An arm is wanted that turns a boat's steering stock when a roller pushes it sideways. The roller is 35 mm in diameter and 18 mm wide. It runs on a straight line that passes 220 mm from the stock's axis, 112 mm each way, for 27° of helm to both sides. It pushes with up to 3.5 kN along that line. On the stock sits a hub with a 56 mm pilot and six M6 threads on a 110 mm circle, and the roller's face starts 1.2 mm below the hub's seat. The gear stands in the open on deck in salt spray. Yearly need: 20.

The roller moves straight while the arm swings, so its distance from the stock grows from 220 mm to 220 / cos 27° = 247 mm. A slot must let it slide. Mine is 73 mm long, and leaves about 5 mm beyond the roller at either end of its run.

I use 15 mm plate of duplex 2205 stainless steel, which lies wholly within the roller's 18 mm face. At full helm the roller presses with 3.5 / cos 27° = 3.9 kN. Where the 80 mm arm meets its 160 mm head, that gives 3,930 × 167 / 16,000 = 41 MPa, so the arm is ample in bending. It is the walls of the slot that decide the steel. The roller's line of contact bears on them with 0.418 × √(3,930 × 200,000 / (15 × 17.5)) = 720 MPa, and 316, which yields at about 205 MPa, would begin to flatten at 1.67 × 205 = 340 MPa. Duplex 2205 yields at 450 MPa and bears 1.67 × 450 = 750 MPa.

The outline is laser-cut, but a cut edge is too rough and tapered for a roller. The slot is therefore cut small and milled to 35.1 mm, which keeps the roller's play in it to 0.1 mm. The head has a 56.3 mm hole for the pilot, six 6.6 mm screw holes and two 12 mm holes for dowel pins.

With screws alone, the head would slip on the hub. At full helm it must pass on 3,930 N × 0.247 m = 970 N m, but six stainless M6 screws, at about 6 kN each and a friction of 0.15, grip with only 6 × 6,000 × 0.15 × 0.055 = 300 N m. The 0.6 mm of play in their holes would then become 0.6 × 220 / 55 = 2.4 mm at the roller, and the screws would work loose. Two 12 mm stainless dowel pins therefore join head and hub, opposite each other on the 110 mm circle and midway between screws. Their holes are reamed through both pieces together for a press fit, and I ask the hub's designer for the matching pair. Even without the screws' grip, a pin takes at most 970 / 0.11 + 3,930 / 2 = 10,800 N, or 95 MPa in shear.

The model, in CadQuery:

```python
"""Tiller."""

import cadquery as cq

TILLER_R = 220
TILLER_L = 300
TILLER_W = 80
TILLER_HEAD = 160
TILLER_T = 15  # duplex 2205, as the roller would flatten the slot's walls in 316
TILLER_CIRCLE = 110
TILLER_PIN_D = 12
ROLLER_D = 35
PILOT_D = 56

TILLER_SLOT = (-TILLER_R - 14, ROLLER_D + 38, ROLLER_D + 0.1)  # milled: middle, length, width

arm = (
    cq.Workplane("XY")
    .box(TILLER_L, TILLER_W, TILLER_T, centered=(False, True, False))
    .translate((-TILLER_L, 0, 0))
    .edges("|Z and <X")
    .fillet(20)
)

tiller = (
    cq.Workplane("XY")
    .circle(TILLER_HEAD / 2)
    .extrude(TILLER_T)
    .union(arm)
    .edges("|Z")
    .edges(cq.selectors.BoxSelector((-TILLER_HEAD / 2, -TILLER_W, 0), (0, TILLER_W, TILLER_T)))
    .fillet(20)
)

tiller = (
    tiller.faces(">Z")
    .workplane(origin=(0, 0, 0))
    .pushPoints([(TILLER_SLOT[0], 0)])
    .slot2D(*TILLER_SLOT[1:])
    .cutThruAll()
    .pushPoints([(0, 0)])
    .hole(PILOT_D + 0.3)
    .polarArray(TILLER_CIRCLE / 2, 30, 360, 6)
    .hole(6.6)
    .polarArray(TILLER_CIRCLE / 2, 0, 360, 2)
    .hole(TILLER_PIN_D)  # dowel pins, reamed together with the hub
)

result = tiller
```
